Fixed body of a drone's outrunner motor. Heights are from its mounting face.

- Below: a bracket plate, 76 x 54 mm, with a 27.95 mm pilot 1.5 mm high, and four M4 screws on a 42 mm circle at 45 degrees, which reach 7.5 mm in.
- Two bearings, 28 mm outside and 8 mm wide, at heights 5 to 13 and 19.5 to 27.5, put in from below with a spacer between. A 28 mm bore circlip closes the stack.
- Stator: 56 mm bore, 90 mm outside, from 12 to 27; windings reach down to 8 mm.
- The rotating bell is 104 mm across, closed on top, and begins at 10.8.
- Three 4 mm phase leads, 4.5 mm apart, enter at 5.6 from the arm's side and must never touch the bell. A rubber grommet, 1 mm thick inside its opening, keeps them off the metal.
- Lift 120 N, torque 4.5 N m. Air must reach the windings.

1,200 a year.

Bearings and stator must share one axis, so this is turned from 6061, then milled and anodised. The 28 mm bore also fits over the pilot. It ends at 27.5 mm in a shoulder with a 24 mm throat. Lift pulls the bearings up against that shoulder, so the circlip in its groove below carries almost nothing.

The stator slides on a 55.95 mm seat and rests on a 60 mm step at 12 mm. A sliding fit holds no torque, so the stator is bonded to the seat: 4.5 N m is 161 N at its bore, or 0.06 MPa over 15 mm of height. Between seat and bore, four curved pockets remove metal and leave walls of about 2 mm. They stop 9 mm above the mounting face, which keeps full threads for the M4 screws.

The floor is 2 mm thick, with eight 14 mm air holes. The bracket covers part of four of them, and under the closed bell air can leave only by these holes and the gap at the rim, so cooling needs a test. A 10 mm high rim stands 0.8 mm below the bell. The leads pass through a closed 16 x 6 mm window in it, so they cannot rise into the bell. Inside the grommet 14 x 4 mm is left, for leads that take up 13 x 4 mm.

CAD program (CadQuery, mm):

```python
"""Motor base."""

import math
import cadquery as cq


def sin(angle):
    return math.sin(math.radians(angle))


def cos(angle):
    return math.cos(math.radians(angle))


def polar(radius, angle):
    return radius * cos(angle), radius * sin(angle)


LEAD_IN = 0.5
MOTOR_D = 104
RIM_H = 10
BASE_FLOOR = 2
STATOR_BORE = 56
STATOR_Z = 12
HUB_D = 60
HUB_TOP = 29
BEARING_D = 28
BEARING_W = 8
BEARING_Z = (5, 19.5)
THROAT = 24
BEARING_TOP = BEARING_Z[1] + BEARING_W
GROOVE_D, GROOVE_W = 29.4, 1.3  # circlip DIN 472 28
MOTOR_PCD, POCKET_Z, POCKET_W, POCKET_ARC = 42, 9, 10, 50
MOTOR_SCREWS = [polar(MOTOR_PCD / 2, 45 + 90 * k) for k in range(4)]
VENTS, VENT_D = [polar(40, 22.5 + 45 * k) for k in range(8)], 14
PHASE_WINDOW = (16, 6)
PHASE_Z = 5.6


def turned(profile):
    """A body of revolution about z, from (radius, z) corners."""
    return cq.Workplane("XZ").polyline(profile).close().revolve(360, (0, 0, 0), (0, 1, 0))


BASE_TAP_D = 4  # a thread stands at its major diameter
BASE_CHAMFER, RIM_T, STATOR_SEAT = 1.5, 2, STATOR_BORE - 0.05
PHASE_FACE = cq.Plane(origin=(-MOTOR_D / 2 - 1, 0, PHASE_Z), xDir=(0, 1, 0), normal=(1, 0, 0))

bore, rim, seat = BEARING_D / 2, MOTOR_D / 2, STATOR_SEAT / 2
base = turned([
    (bore + LEAD_IN, 0), (rim - BASE_CHAMFER, 0), (rim, BASE_CHAMFER), (rim, RIM_H),
    (rim - RIM_T, RIM_H), (rim - RIM_T, BASE_FLOOR), (HUB_D / 2, BASE_FLOOR),
    (HUB_D / 2, STATOR_Z), (seat, STATOR_Z), (seat, HUB_TOP - LEAD_IN), (seat - LEAD_IN, HUB_TOP),
    (THROAT / 2, HUB_TOP), (THROAT / 2, BEARING_TOP), (bore, BEARING_TOP),
    (bore, BEARING_Z[0]), (GROOVE_D / 2, BEARING_Z[0]), (GROOVE_D / 2, BEARING_Z[0] - GROOVE_W),
    (bore, BEARING_Z[0] - GROOVE_W), (bore, LEAD_IN),
])

# pockets between the spokes
inner, outer = (MOTOR_PCD - POCKET_W) / 2, (MOTOR_PCD + POCKET_W) / 2
for k in range(4):
    middle = 45 + 90 * k
    start, end = middle - POCKET_ARC / 2, middle + POCKET_ARC / 2
    pocket = (
        cq.Workplane("XY", origin=(0, 0, POCKET_Z))
        .moveTo(*polar(outer, start))
        .threePointArc(polar(outer, middle), polar(outer, end))
        .tangentArcPoint(polar(inner, end), relative=False)
        .threePointArc(polar(inner, middle), polar(inner, start))
        .tangentArcPoint(polar(outer, start), relative=False)
        .close()
        .extrude(HUB_TOP)
    )
    base = base.cut(pocket)

# the phase leads come in here
base = base.cut(cq.Workplane(PHASE_FACE).slot2D(*PHASE_WINDOW).extrude(3 * RIM_T))

base = base.cut(cq.Workplane("XY").pushPoints(MOTOR_SCREWS).circle(BASE_TAP_D / 2).extrude(POCKET_Z))
base = base.cut(cq.Workplane("XY").pushPoints(VENTS).circle(VENT_D / 2).extrude(BASE_FLOOR))

result = base
```
